- Hangs an encoder's read head from the side of a moving carriage, facing a magnetic tape on the fixed base.
- Datum: the carriage's side face, midway between its two M3 threads, and the level of the read head's top.
- The threads are 10 mm apart and 14 mm up.
- The head is 43 x 12 x 12 mm and weighs 20 g. Two M3 threads in its top, at ±12.5 mm along, lie 3.6 mm from the face that reads. Its body is centred 5.5 mm to the left.
- The tape's surface is 1.4 mm out from the datum face; the tape and the base end 1 mm below the level of the head's top. The gap of 0.5 mm must be adjustable at assembly and then stay put at 100 m/s², which the motor's peak of 120 N gives an empty carriage of 1.2 kg.
- Tooling may overhang, 24 mm up.
- 400 a year.

The head must hang below its fixing, so the bracket is an L: a shelf of 45 x 14 x 6 mm over the head and a lug of 18 x 8 x 21 mm against the carriage. The lug ends 3 mm below any tooling.

The gap is set at the shelf. Its two screw holes are slots with 1.2 mm of travel towards the tape, so the head slides against a shim and is then clamped. The slots lie on either side of the lug, where the 5.5 mm screw heads clear it by 0.75 mm and a key reaches them from above.

Counterbores 3.5 mm deep sink the lug's own screw heads.

Milled 6061-T6, anodised, keeps the two seats square to each other, which a folded sheet would hold less well. The thick shelf is stiff for a 20 g head.

The model, in FreeCAD:

```python
"""Head bracket. The face on the carriage lies at y = 0, the read head's seat at z = 0."""

import FreeCAD as App
import Part
from FreeCAD import Vector

CLEARANCE = {3: 3.4, 4: 4.5, 5: 5.5}
COUNTERBORE = {3: 6, 4: 8, 5: 9.5}
SHELF_L, SHELF_W, SHELF_T, SHELF_X = 45, 14, 6, -5.5
LUG_L, LUG_T, LUG_H = 18, 8, 21
LUG_HOLE_SPAN, LUG_HOLE_Z, LUG_BORE_DEPTH = 10, 14, 3.5
HEAD_HOLE_SPAN = 25
HEAD_HOLE_Y = -5.5
HEAD_SETTING = 1.2  # travel in the slots by which the gap to the tape is set


def row(count, pitch):
    """Evenly spaced places about zero."""
    return [(k - (count - 1) / 2) * pitch for k in range(count)]


def grid(xs, ys):
    return [(x, y) for x in xs for y in ys]


LUG_HOLES = grid(row(2, LUG_HOLE_SPAN), [LUG_HOLE_Z])
HEAD_SCREWS = grid(row(2, HEAD_HOLE_SPAN), [HEAD_HOLE_Y])


def slot(x, y, travel, width, height):
    """Slot along y, centred on (x, y), standing on z = 0."""
    r, h = width / 2, travel / 2
    a, b = Vector(x + r, y - h, 0), Vector(x + r, y + h, 0)
    c, d = Vector(x - r, y + h, 0), Vector(x - r, y - h, 0)
    wire = Part.Wire([
        Part.LineSegment(a, b).toShape(),
        Part.Arc(b, Vector(x, y + h + r, 0), c).toShape(),
        Part.LineSegment(c, d).toShape(),
        Part.Arc(d, Vector(x, y - h - r, 0), a).toShape(),
    ])
    return Part.Face(wire).extrude(Vector(0, 0, height))


shelf = Part.makeBox(SHELF_L, SHELF_W, SHELF_T, Vector(SHELF_X - SHELF_L / 2, -SHELF_W, 0))
lug = Part.makeBox(LUG_L, LUG_T, LUG_H, Vector(-LUG_L / 2, -LUG_T, 0))
bracket = shelf.fuse(lug).removeSplitter()

cuts = []
for x, z in LUG_HOLES:
    start = Vector(x, -LUG_T, z)
    cuts.append(Part.makeCylinder(CLEARANCE[3] / 2, LUG_T, start, Vector(0, 1, 0)))
    cuts.append(Part.makeCylinder(COUNTERBORE[3] / 2, LUG_BORE_DEPTH, start, Vector(0, 1, 0)))
for x, y in HEAD_SCREWS:
    cuts.append(slot(x, y, HEAD_SETTING, CLEARANCE[3], SHELF_T))

for tool in cuts:
    bracket = bracket.cut(tool)

result = bracket.removeSplitter()
Part.show(result)
```
